- The job: hold three bearings side by side as the lower forming roller of a hand-rolled sheet bender, and guide the slider that sets the flange height.
- All positions run from the front tip.
- Three 6001 bearings (12 × 28 × 8 mm, corners 0.4 mm), each with a 12.1 × 18 × 0.3 mm shim behind it, fill 0 to 24.9 mm. Their inner rings stand still.
- The slider has a 15.04 mm bore and stops forward against the last shim, with up to 200 N. Its front face can go back to 230.5 mm.
- An end block with a 15 mm bore holds the rod from 246.5 to 256.5 mm; an M5 cone-point screw meets it from the left at 251.5 mm.
- Sheet pushes down with 250 N on the third bearing, centred at 20.6 mm.
- Rain and wet sheet; 3,000 a year.

The slider needs a 15 mm sliding surface and the bearings a 12 mm seat, so the rod has one step. I take ground 15 mm h6 bar in tempered 420 stainless and turn only its ends. The slide then needs no further work.

The seat is 24.9 mm long, the exact length of bearings and shims. Its 1.5 mm high shoulder backs the last shim. At the tip, three punch marks swell the rim by 0.15 mm into the first bearing's corner, which closes the stack without a nut in front and holds it when the slider strikes the shim.

The highest stress is at the slider when it is fully back: 250 × (230.5 − 20.6)/331 = 158 MPa, against 600 MPa yield. A 90° conical spot, 5 mm across, takes the set screw 5 mm from the tail. It fixes the rod's depth, and with it the position of the rollers. The tail's edge is chamfered 0.5 mm.

CAD program (CadQuery, mm):

```python
"""Lower rod."""

from math import degrees
import cadquery as cq

SET_SCREW = (5, 8, 2.5)  # five turns of it lie in the end block's wall
WIDE = (12, 28, 8)  # 6001-ZZ
WIDE_COUNT = 3
RING_EDGE = 0.4
WIDE_SHIM = (12.1, 18, 0.3)  # behind each inner ring: keeps the outer rings off each other and off the slider
WIDE_PITCH = WIDE[2] + WIDE_SHIM[2]
STACK = WIDE_COUNT * WIDE_PITCH
ROD_D = 15  # bar as sold, ground h6: the slider runs on it; the 12 mm seat of the 6001 is h7, as the inner rings stand still
ROD_L, TAIL_EDGE = 256.5, 0.5
PUNCH_D, PUNCH_INSET, PUNCH_TURNS = 1.6, 1.3, (90, 210, 330)
LUG_H, LUG_W = 0.15, 2  # what a punch mark swells the tip's rim by
BLOCK_T = 10
BLOCK_X = ROD_L - BLOCK_T
SET_SCREW_X = BLOCK_X + BLOCK_T / 2
seat_d = WIDE[0]
seat_l = STACK

seat = seat_d / 2
rod = (
    cq.Workplane("XY")
    .polyline([(0, 0), (0, seat), (seat_l, seat), (seat_l, ROD_D / 2), (ROD_L, ROD_D / 2), (ROD_L, 0)])
    .close()
    .revolve(360, (0, 0, 0), (1, 0, 0))
    .faces(">X")
    .edges()
    .chamfer(TAIL_EDGE)
)
rod = rod.cut(
    cq.Workplane(
        obj=cq.Solid.makeCone(
            SET_SCREW[0] / 2, 0, SET_SCREW[0] / 2, cq.Vector(SET_SCREW_X, -ROD_D / 2, 0), cq.Vector(0, 1, 0)
        )
    )
)

arc = degrees(LUG_W / seat)
lug = (
    cq.Workplane("XY")
    .polyline([
        (0, seat - LUG_H),
        (RING_EDGE + LUG_H, seat - LUG_H),
        (RING_EDGE - LUG_H, seat + LUG_H),
        (0, seat + LUG_H),
    ])
    .close()
    .revolve(arc, (0, 0, 0), (1, 0, 0))
)
punch = cq.Workplane(
    obj=cq.Solid.makeCone(PUNCH_D / 2, 0, PUNCH_D / 2, cq.Vector(0, seat - PUNCH_INSET, 0), cq.Vector(1, 0, 0))
)
for turn in PUNCH_TURNS:
    rod = rod.union(lug.rotate((0, 0, 0), (1, 0, 0), turn - arc / 2))
    rod = rod.cut(punch.rotate((0, 0, 0), (1, 0, 0), turn))

result = rod
```
